Eight loose spacers keep the wheels of a toy tank away from its hull, which makes 160,000 a year. Each sits on a 2 mm steel axle between the hull's outer face and the end of a wheel hub.

Measured from the hull face, the hub's end is 5.5 mm out. It is a ring of 4.1 mm outside and 2.8 mm inside diameter. The hull is plywood with a 2.3 mm axle hole. The axle turns at up to 190 rpm, dry.

The spacers must take side knocks before the gears do. The gear on the driven axle has 0.4 mm of float each way, so the wheels must have less, yet never bind. Pupils thread the spacers on by hand.

Length decides this part. At 5.2 mm it leaves 0.3 mm of the 5.5 mm space free, enough to turn without binding and less than the gear's 0.4 mm.

HDPE slides dry on steel, wood and plastic, and 160,000 a year pays for an injection mould. The outside is 6 mm in diameter, so the sleeve covers the hub's ring fully and bears on plywood well outside the 2.3 mm axle hole.

The bore is 2.3 mm at its tightest, loose on the axle, so the sleeve may turn or stand still. It opens slightly towards the other end and finishes in a 0.3 mm lead-in, which helps small hands thread it on. Outside, 1° of draft takes the diameter down to 5.8 mm. The mould needs only a plain core pin, and either end may face the hull.

The model, in OpenSCAD:

```openscad
// Axle sleeve.

$fn = 96;

PLY = 3;
DRAFT = 1;
HUB_BOSS_Y = 43.5;  // where every hub's boss meets its sleeve
AXLE_CHAMFER = 0.3;
AXLE_HOLE = 2.3;
SLEEVE_D = 6;  // loose spacers between hull and hubs
SLEEVE_PLAY = 0.3;
HULL_W = 70;
SIDE_Y = HULL_W / 2 + PLY;
SLEEVE_L = HUB_BOSS_Y - SIDE_Y - SLEEVE_PLAY;

// How far a moulded wall of this depth leans.
function lean(depth) = depth * tan(DRAFT);

module sleeve() {
    rotate_extrude()
        polygon([
            [AXLE_HOLE / 2 + AXLE_CHAMFER, 0],
            [SLEEVE_D / 2 - lean(SLEEVE_L), 0],
            [SLEEVE_D / 2, SLEEVE_L],
            [AXLE_HOLE / 2, SLEEVE_L],
            [AXLE_HOLE / 2 + lean(SLEEVE_L) / 2, AXLE_CHAMFER]
        ]);
}

sleeve();
```
